We need the inboard half of a small gearbox that drives one track of a toy tank. The same part must fit left and right, 100,000 a year. Everything is measured from the wheel axle and from the rim where the outboard half closes it. Three 2 mm gear pins stand in line at 18.4, 27.9 and 37.9 mm from the axle, and the motor pinion at 47.9 mm. The pins end 8.5 mm inboard of the rim. The gears on them end 5.9 and 1.5 mm inboard of it and 1.05 mm outboard. A 28.2 mm gear turns on the axle. The axle runs in a knurled bush, 6 mm across and 4 mm long, with an 8 × 0.8 mm flange, and the hull has an 8.68 mm saddle for its housing 9 mm inboard of the rim. Tooth loads reach 11 N, and the bush carries up to 16 N when the track jams. Grease must stay in.

All centres lie on one line, so I make the case symmetrical about it, and one mould serves both sides. ABS, injection moulded and drawn along the pins, is stiff enough at these loads. The outline is a pear: 16.7 mm radius round the axle to clear the large gear, 11.6 mm round the motor end, where it also takes a screw post. The tray is 7.5 mm deep with 1.3 mm walls.

Each pin stands in a blind post whose tip stops 0.15 mm short of its gear, so the posts differ in height and the tallest rises past the rim. The blind ends keep pins and grease in. The bores are 2.03 mm where they locate the pins, and slightly tapered above so that the core pins release. The bush presses into a 5.95 mm bore in an 8.6 mm boss, which reaches out through the floor into the hull's saddle. Three screw posts, two beside the pin nearest the axle and one past the motor pinion, hold the rim shut.

The part in build123d (millimetres):

```python
"""Inner case.

The origin lies on the wheel axle, at the floor's inboard face; x runs toward the motor and z outboard, with the rim at z = 7.5.
"""

import math
from build123d import *

DRAFT = 1.0
CORE_DRAFT = 0.6  # walls, posts and tapered bores
BIG, SMALL = 2.6, 2.0
CLEAR = {BIG: 2.9, SMALL: 2.3}
PIN_SNUG = 2.03
PIN_SEAT = 4.0
FINE = 0.5
COARSE = 0.8
PINION_TEETH, WHEEL_TEETH, THIRD_TEETH, FINAL_PINION, FINAL_TEETH = 10, 30, 28, 12, 34
GEAR_FACE, PINION_FACE, LAYER, GEAR_POST = 2.0, 2.85, 2.55, 4.1
CASE_WALL = 1.3
CASE_SPLIT = 7.5
CASE_R = (16.7, 11.6)
THIRD_U = COARSE * (FINAL_PINION + FINAL_TEETH) / 2
SECOND_U = THIRD_U + FINE * (PINION_TEETH + THIRD_TEETH) / 2
FIRST_U = SECOND_U + FINE * (PINION_TEETH + WHEEL_TEETH) / 2
MOTOR_U = FIRST_U + FINE * (PINION_TEETH + WHEEL_TEETH) / 2
FIRST_Z = 13.4
FINAL_Z = 1.65
CASE_SCREWS = [(19.5, 11.3), (19.5, -11.3), (56.7, 0)]
BUSH, BUSH_SEAT, BUSH_BOSS = (6.0, 4.0, 8.0, 0.8), 5.95, 8.6  # outside (knurled), length, flange, its thickness


def lean(height, degrees=DRAFT):
    return abs(height) * math.tan(math.radians(degrees))


def polar(r, degrees, about=(0, 0)):
    return about[0] + r * math.cos(math.radians(degrees)), about[1] + r * math.sin(math.radians(degrees))


def outline(corners, inset=0.0, level=0.0, plane=Plane.XY):
    """The closed wire through rounded corners, set in by inset."""
    spots = [Vector(c[0], c[1], level) for c in corners]
    hand = math.copysign(1, sum(a.X * b.Y - b.X * a.Y for a, b in zip(spots, spots[1:] + spots[:1])))
    ends = []
    for k, (spot, corner) in enumerate(zip(spots, corners)):
        come, go = (spot - spots[k - 1]).normalized(), (spots[(k + 1) % len(spots)] - spot).normalized()
        turn = math.atan2(come.cross(go).Z, come.dot(go))
        spot = spot + Vector(-come.Y - go.Y, come.X + go.X) * (hand * inset / (1 + come.dot(go)))
        radius = corner[2] if len(corner) > 2 else 0
        reach = max(radius - inset * math.copysign(1, turn * hand), 0.2) * abs(math.tan(turn / 2)) if radius else 0
        ends.append((spot - come * reach, come, spot + go * reach))
    edges = []
    for (start, way, end), following in zip(ends, ends[1:] + ends[:1]):
        if (end - start).length > 1e-6:
            edges.append(Edge.make_tangent_arc(start, way, end))
        edges.append(Edge.make_line(end, following[0]))
    return plane.from_local_coords(Wire(edges))


def turned(profile, at=(0, 0), plane=Plane.XY):
    """A profile (radius, level) revolved about the plane's normal through at."""
    solid = Solid.revolve(Face(outline(profile, plane=Plane.XZ)), 360, Axis.Z)
    return plane.from_local_coords(solid.translate((at[0], at[1], 0)))


def post(at, root, tip, d, draft=CORE_DRAFT, plane=Plane.XY):
    """A round post, d across at its tip and wider at its root."""
    return turned([(0, root), (d / 2 + lean(tip - root, draft), root), (d / 2, tip), (0, tip)], at, plane)


def bore(at, mouth, end, d, lead=0.3, plane=Plane.XY):
    """A straight hole with a lead-in at its mouth."""
    way = math.copysign(1, end - mouth)
    entry = [(d / 2 + lead, mouth - way * 0.02), (d / 2, mouth + way * lead)] if lead else [(d / 2, mouth)]
    return turned([(0, entry[0][1]), *entry, (d / 2, end), (0, end)], at, plane)


def cored(at, mouth, end, d, seat=0.0, plane=Plane.XY):
    """A deep hole on a tapered core pin, d across at its end; a seat is a straight, narrower length there."""
    way = math.copysign(1, end - mouth)
    knee, r = end - way * seat, d / 2 + (0.07 if seat else 0)
    wide = r + lean(knee - mouth, CORE_DRAFT)
    step = [(r, knee - way * 0.2), (d / 2, knee)] if seat else []
    return turned([(0, mouth - way * 0.02), (wide + 0.2, mouth - way * 0.02), (wide, mouth + way * 0.2), *step, (d / 2, end), (0, end)], at,
                  plane)


SECOND_Z, THIRD_Z = FIRST_Z - LAYER, FIRST_Z - 2 * LAYER  # outer faces of the compound gears
THIRD_LONG = THIRD_Z - FINAL_Z + 0.05
PIN_Z = -1.0


def case_wall(root, tip, inset=0.0):
    """The case's pear-shaped outline, drawn from the split toward a face."""
    def wire(level):
        big, small = (r - inset - lean(level - root, CORE_DRAFT) for r in CASE_R)
        slant = math.degrees(math.acos((big - small) / MOTOR_U))
        a, b = polar(big, slant), polar(small, slant, (MOTOR_U, 0))
        p, q, r, s = ((u, k * v, level) for (u, v), k in ((a, 1), (a, -1), (b, -1), (b, 1)))
        return Wire([Edge.make_three_point_arc(p, (-big, 0, level), q), Edge.make_line(q, r),
                     Edge.make_three_point_arc(r, (MOTOR_U + small, 0, level), s), Edge.make_line(s, p)])
    return Solid.make_loft([wire(root), wire(tip)], ruled=True)


long = GEAR_FACE + PINION_FACE + 0.15
seats = [(FIRST_U, FIRST_Z - long), (SECOND_U, SECOND_Z - long), (THIRD_U, THIRD_Z - THIRD_LONG - 0.15)]
with BuildPart() as case:
    add(case_wall(CASE_SPLIT, 0))
    add(case_wall(CASE_SPLIT, CASE_WALL, CASE_WALL), mode=Mode.SUBTRACT)
    add([post((u, 0), 0.5, tip, GEAR_POST) for u, tip in seats] + [post((u, 0), 0.5, PIN_Z - 1, 4.4) for u, _ in seats])
    add([post(at, 0.5, CASE_SPLIT, 4.6) for at in CASE_SCREWS] + [post((0, 0), 0.5, CASE_WALL - BUSH[1], BUSH_BOSS)])
    holes = [cored((u, 0), tip, PIN_Z, PIN_SNUG, min(PIN_SEAT, tip - PIN_Z - 0.6)) for u, tip in seats]
    holes += [cored(at, CASE_SPLIT, -0.1, CLEAR[SMALL]) for at in CASE_SCREWS]
    add(holes + [bore((0, 0), CASE_WALL, -BUSH[1], BUSH_SEAT)], mode=Mode.SUBTRACT)

result = case.part
```
